A servo rotor of about 8 kg, turning at 1,500 rpm, needs a place at each end where its balance can be corrected. Design one part for both ends; that makes 10,000 a year.

It sits on the shaft's 45 mm seat, against the end of the rotor core. At the front, a shaft shoulder 49 mm across stands 6 mm from the core, and the part fills that gap. The core is 90 across, with spacing ribs to 92; magnets round it reach 98. Winding ends begin at a diameter of 106. The part must stay tight on the steel shaft with the rotor at 115 °C, and must not draw flux from the ends of the magnets.

Steel beside the magnets would short part of their flux, so the ring is aluminium, 6061-T6, turned from tube. It is 6 mm thick, to fill the gap at the shoulder, and 92 across, level with the core's ribs and well clear of the winding.

Twelve 6 mm holes on a 78 circle take the weights. They are drilled right through, one every 30 degrees. Filled with steel, one hole corrects 1.33 g × 39 mm = 52 g mm.

Aluminium grows more than the shaft does: about 0.05 mm on this bore by 115 °C. The ring is therefore bored 44.9, 0.1 tight, and keeps about half of that when hot. Heated to 200 °C it opens by 0.19 mm and drops on. The edges of bore and rim have a 0.5 mm chamfer.

CAD program (build123d, mm):

```python
"""Balance ring. Its holes take the balancing weights."""

from math import hypot
from build123d import *

LEAD_IN = 0.5
SHRINK_FIT = 0.1  # the ring stays tight on the shaft when the motor is hot
ROTOR_BORE = 45
RING_D, RING_T = 92, 6
RING_HOLES, RING_HOLE_PCD, RING_HOLE_D = 12, 78, 6


def outline(points, plane=Plane.XZ):
    """A closed sketch through the points; a third number rounds that corner."""
    with BuildSketch(plane) as sketch:
        with BuildLine():
            Polyline(*[p[:2] for p in points], close=True)
        make_face()
        for radius in {p[2] for p in points if len(p) == 3}:
            corners = [p[:2] for p in points if p[2:] == (radius,)]
            fillet([v for v in sketch.vertices() if any(hypot(v.X - x, v.Y - y) < 0.001 for x, y in corners)], radius)
    return sketch.sketch


def sleeve(bore, d, length, edge=LEAD_IN):
    """Half section of a ring with all four edges chamfered."""
    inner, outer = bore / 2, d / 2
    return [(inner, edge), (inner + edge, 0), (outer - edge, 0), (outer, edge), (outer, length - edge), (outer - edge, length), (inner + edge, length), (inner, length - edge)]


RING_BORE = ROTOR_BORE - SHRINK_FIT

with BuildPart() as ring:
    revolve(outline(sleeve(RING_BORE, RING_D, RING_T)), Axis.Z)
    with Locations((0, 0, RING_T)), PolarLocations(RING_HOLE_PCD / 2, RING_HOLES):
        Hole(RING_HOLE_D / 2, RING_T)

result = ring.part
```
